- Pressure tube and backbone of a pneumatic cylinder, 32 mm bore. A piston with polyurethane lip seals and an acetal guide ring runs in it at up to 800 mm/s.
- Datum: one end face. The caps seat 483 mm apart, on both end faces.
- Each cap has a 31.9 mm spigot that enters 4.6 mm; its O-ring starts 1.5 mm inside.
- Four M6 screws per cap, on a 32.5 mm square, enter 14 mm.
- The piston carries a 31 mm magnet ring. Users fix switches outside, anywhere along any side, with clamps that drop through an 8 mm opening and spread 4 mm deep.
- The caps are 47 mm square; stay within that.
- Pressure: 10 bar supply, about 15 bar while cushioning. End pull about 900 N.
- Damp air, oil mist.
- 2,000 a year; other lengths will follow.

The length changes with each order and the section never does, so this is an extrusion: 6063-T6, 45 mm square, sawn to 483 mm. Drawing over a mandrel gives the bore Ra 0.4, and hard anodising brings it to 32 H8, with no honing.

Each face has a dovetail slot, 8.4 mm at the mouth and 10.1 mm at its widest, for the switch clamps. It leaves 2.5 mm of wall: at 15 bar, 1.5 × 32 / (2 × 2.5) = 9.6 MPa. Two open grooves beside each slot take out about 0.15 kg in all.

The screw holes come with the profile as 5 mm bores through the corners, and only their ends are tapped, 18 mm deep for 14 mm of screw. At each end the bore opens at 20° over 1.5 mm. The lead-in guides the piston's lips and stops just where the cap's O-ring begins to seal.

CAD program (CadQuery, mm):

```python
"""Barrel."""

from math import radians, tan
import cadquery as cq

BORE = 32
STROKE = 450
BODY_LENGTH = 94 + STROKE  # ISO 15552 L8
BOLT_SQUARE = 32.5  # ISO 15552 TG
SMALL_EDGE = 0.3
LEAD_ANGLE = 20  # of the bore's lead-ins
LEAD_SLOPE = tan(radians(LEAD_ANGLE))
PROFILE_R = 0.5  # corners of the profile
CAP_LENGTH = 30.5
BARREL_SIZE = 45
BARREL_LENGTH = BODY_LENGTH - 2 * CAP_LENGTH
BARREL_REBATE = 2.5
SLOT_MOUTH, SLOT_FLOOR, SLOT_DEPTH = 8, 10.5, 4  # dovetail for switch clamps that drop in and spread
GROOVE_OFFSET, GROOVE_MOUTH, GROOVE_FLOOR, GROOVE_DEPTH = 10.4, 6, 3.5, 3
BORE_LEAD = 1.5
BARREL_THREAD_DEPTH = 18
M6 = 6
M6_CORE = 5
CORNERS = [(u * BOLT_SQUARE / 2, v * BOLT_SQUARE / 2) for u, v in ((1, 1), (-1, 1), (-1, -1), (1, -1))]


def half_section(*points):
    """Wire for a revolve, from (diameter, height) points."""
    return cq.Workplane("XZ").polyline([(d / 2, h) for d, h in points]).close()


def four_faces(half_face):
    """A square outline from the points between the middle of its top face and the corner's rebate."""
    face = [(-x, y) for x, y in reversed(half_face[:-1])] + half_face
    outline = []
    for _ in range(4):
        outline += face
        face = [(y, -x) for x, y in face]
    return outline[::-1]


def barrel_profile():
    half, land = BARREL_SIZE / 2, BARREL_SIZE / 2 - BARREL_REBATE
    outline = four_faces([
        (SLOT_FLOOR / 2, half - SLOT_DEPTH), (SLOT_MOUTH / 2, half),
        (GROOVE_OFFSET - GROOVE_MOUTH / 2, half), (GROOVE_OFFSET - GROOVE_FLOOR / 2, half - GROOVE_DEPTH),
        (GROOVE_OFFSET + GROOVE_FLOOR / 2, half - GROOVE_DEPTH), (GROOVE_OFFSET + GROOVE_MOUTH / 2, half),
        (land, half), (land, land)])
    return cq.Sketch().polygon(outline + outline[:1]).vertices().fillet(PROFILE_R)


barrel = cq.Workplane("XY").placeSketch(barrel_profile()).extrude(BARREL_LENGTH)

# Bore: cold drawn to Ra 0.4, and 32 H8 once hard anodised; it has a lead-in for the seals at each end
mouth = BORE + 2 * BORE_LEAD * LEAD_SLOPE
barrel = barrel.cut(
    half_section((0, 0), (mouth, 0), (BORE, BORE_LEAD), (BORE, BARREL_LENGTH - BORE_LEAD), (mouth, BARREL_LENGTH), (0, BARREL_LENGTH))
    .revolve(360, (0, 0, 0), (0, 1, 0))
)

# Screw ports run through the corners and are tapped at both ends
barrel = barrel.cut(cq.Workplane("XY").pushPoints(CORNERS).circle(M6_CORE / 2).extrude(BARREL_LENGTH))
for end in ("<Z", ">Z"):
    barrel = (
        barrel.faces(end).workplane(origin=(0, 0, 0))
        .pushPoints(CORNERS)
        .cskHole(M6, M6 + 2 * SMALL_EDGE, 90, depth=BARREL_THREAD_DEPTH)
    )

result = barrel
```
